Tilting knuckle of a robot wrist; carries the tool's reducer. Datum: wrist centre; y along the tilt axis, x toward the tool.

- Hangs between fork cheeks 100 mm apart, which join 94 mm behind the centre. Tilts ±125°.
- Tilt reducer: output face at y = 32, 56 mm across, eight M5 threads on 44 mm. Its fixed nose, 72 mm across, reaches in to y = 36.5.
- Opposite, a trunnion: seat y = −35, flange 71 mm, spigot 54 mm, six M4 on 63 mm.
- Tool reducer with cap: seat x = 56, 93 mm across, boss 40 mm, eight M5 on 82 mm.
- Two mitre gears, 32 mm across, mesh at the centre and reach 28 mm along −y and +x.
- A 4 mm pin through the cheek on the +y side, at x = 51 and level with the centre, sets the zero of the tilt.
- Holding moment 49 N m, peak 107 N m.
- Filled with grease, which must be renewable.
- As light as practical. 400 a year.

Every gram here hangs at the end of the arm, so I cast it in A356 over one core and bore it from three sides. The knuckle is a cylinder of 44 mm radius and 96 mm width, which leaves 2 mm to each cheek. A 93 mm disc in front matches the tool reducer.

The tilt output bolts to an 8 mm web. Its screws go in from the opposite side: their heads span 44 + 8.5 = 52.5 mm and pass the 54 mm bore that later takes the trunnion. The same bore is the gear room. Eight M5 at 7 kN and a friction of 0.15 hold 8.4 kN, while the peak asks 107 / 0.022 = 4.9 kN.

A 74 mm recess clears the reducer's fixed nose. Fine O-ring grooves on the output and front faces keep the grease in. Two M6 ports underneath let it be changed.

The model, in CadQuery:

```python
"""Wrist body. The origin is the wrist centre, with y along the tilt axis and z up, but here the tool lies toward -x."""

import cadquery as cq

HAND_LENGTH = 110
FINE_GROOVE = 1.5
FINE_DEPTH = 0.75
PITCH = {3: 0.5, 4: 0.7, 5: 0.8, 6: 1, 8: 1.25, 10: 1.5, 12: 1.75, 14: 2, 20: 1.5, 32: 1.5}  # M20 and M32 to EN 60423, for glands
CLEARANCE = {3: 3.4, 4: 4.5, 5: 5.5, 6: 6.6, 8: 9, 10: 11, 12: 13.5, 14: 15.5}
DRILL_POINT = 0.3  # of the diameter
LEAD = 0.5


def stepped(spots, d, depth, core, core_depth):
    """Holes down from the spots of a workplane, each with a narrower, deeper core that ends in a drill point."""
    profile = [
        (0, -core_depth - DRILL_POINT * core),
        (core / 2, -core_depth),
        (core / 2, -depth),
        (d / 2, -depth),
        (d / 2, 1),
        (0, 1),
    ]
    hole = cq.Workplane("XZ").polyline(profile).close().revolve(360, (0, 0), (0, 1)).val()
    return spots.eachpoint(lambda loc: hole.moved(loc), True)


def reamed(spots, d, depth):
    """An H7 hole, drilled 0.2 under and 2 deeper."""
    return stepped(spots, d, depth, d - 0.2, depth + 2)


def tapped(spots, d, depth):
    """A metric thread, drilled two pitches deeper."""
    return stepped(spots, d, depth, round(d - PITCH[d] + 0.01, 1), depth + 2 * PITCH[d])


# Sizes of the wrist's reducers
UNIT_FLANGE, UNIT_THICK, UNIT_PILOT, UNIT_OUTPUT, UNIT_STAND = 93, 10, 72, 56, 28
CASE_CIRCLE, OUTPUT_CIRCLE = 82, 44

CHEEK_SEAT = 60
J5_ZERO, J5_ZERO_PIN = (-51, 0), 4  # a pin through the cheek on the +y side enters the wrist body at the zero of the tilt
KNUCKLE_R, KNUCKLE_SIDE, KNUCKLE_SEAT, GEAR_ROOM = 44, 48, 35, 54
J5_FACE = CHEEK_SEAT - UNIT_STAND
J5_WEB = 8
TOOL_THICK, CAP_THICK, CAP_BOSS = 12, 4, 40
J6_FACE = TOOL_THICK - HAND_LENGTH
KNUCKLE_FRONT = J6_FACE + UNIT_STAND + UNIT_THICK + CAP_THICK
WRIST_PORTS = [(0, -12), (0, 12)]
TRUNNION_CIRCLE = 63
BODY_CORD = 53

# Knuckle about the tilt axis, and the round head that carries the front reducer
knuckle = cq.Workplane("XZ").circle(KNUCKLE_R).extrude(KNUCKLE_SIDE, both=True)
head = (
    cq.Workplane("XY")
    .polyline([
        (KNUCKLE_FRONT, 0),
        (KNUCKLE_FRONT, UNIT_FLANGE / 2),
        (-34, UNIT_FLANGE / 2),
        (-16, 38),
        (-16, 0),
    ])
    .close()
    .revolve(360, (0, 0), (1, 0))
)

# Recesses, gear room, web and output seat with its groove, all about the tilt axis
recess_r = UNIT_PILOT / 2 + 1
room_r = GEAR_ROOM / 2
seat_r = UNIT_OUTPUT / 2
room = (
    cq.Workplane("XY")
    .polyline([
        (0, -KNUCKLE_SIDE),
        (recess_r, -KNUCKLE_SIDE),
        (recess_r, -KNUCKLE_SEAT),
        (room_r + LEAD, -KNUCKLE_SEAT),
        (room_r, -KNUCKLE_SEAT + LEAD),
        (room_r, J5_FACE - J5_WEB),
        (14, J5_FACE - J5_WEB),
        (14, J5_FACE),
        (BODY_CORD / 2, J5_FACE),
        (BODY_CORD / 2, J5_FACE - FINE_DEPTH),
        (seat_r, J5_FACE - FINE_DEPTH),
        (seat_r, KNUCKLE_SEAT - LEAD),
        (seat_r + LEAD, KNUCKLE_SEAT),
        (recess_r, KNUCKLE_SEAT),
        (recess_r, KNUCKLE_SIDE),
        (0, KNUCKLE_SIDE),
    ])
    .close()
    .revolve(360, (0, 0), (0, 1))
)
output_holes = (
    cq.Workplane("XZ", origin=(0, J5_FACE, 0))
    .polarArray(OUTPUT_CIRCLE / 2, 22.5, 360, 8)
    .circle(CLEARANCE[5] / 2)
    .extrude(J5_WEB + 1)
)
zero_hole = reamed(
    cq.Workplane("ZX", origin=(J5_ZERO[0], UNIT_FLANGE / 2, J5_ZERO[1])).pushPoints([(0, 0)]),
    J5_ZERO_PIN,
    8,
)
trunnion_threads = tapped(
    cq.Workplane("XZ", origin=(0, -KNUCKLE_SEAT, 0)).polarArray(TRUNNION_CIRCLE / 2, 30, 360, 6),
    4,
    12,
)

# Front
cap_seat = (
    cq.Workplane("XY")
    .polyline([
        (KNUCKLE_FRONT, 0),
        (KNUCKLE_FRONT, CAP_BOSS / 2 + LEAD),
        (KNUCKLE_FRONT + LEAD, CAP_BOSS / 2),
        (KNUCKLE_FRONT + 40, CAP_BOSS / 2),
        (KNUCKLE_FRONT + 40, 0),
    ])
    .close()
    .revolve(360, (0, 0), (1, 0))
)
cap_groove = (
    cq.Workplane("YZ", origin=(KNUCKLE_FRONT, 0, 0))
    .circle(BODY_CORD / 2 + FINE_GROOVE)
    .circle(BODY_CORD / 2)
    .extrude(FINE_DEPTH)
)
case_threads = tapped(
    cq.Workplane("ZY", origin=(KNUCKLE_FRONT, 0, 0)).polarArray(CASE_CIRCLE / 2, 22.5, 360, 8),
    5,
    13,
)

# Grease ports, from below into the gear room
port_seats = (
    cq.Workplane("XY", origin=(0, 0, -KNUCKLE_R - 1))
    .pushPoints(WRIST_PORTS)
    .circle(12 / 2)
    .extrude(1 + 1.5)
)
grease_ports = (
    cq.Workplane("XY", origin=(0, 0, 1.5 - KNUCKLE_R))
    .pushPoints(WRIST_PORTS)
    .circle(6 / 2)
    .extrude(19)
)

result = (
    knuckle.union(head)
    .cut(room)
    .cut(output_holes)
    .cut(zero_hole)
    .cut(trunnion_threads)
    .cut(cap_seat)
    .cut(cap_groove)
    .cut(case_threads)
    .cut(port_seats)
    .cut(grease_ports)
)
```
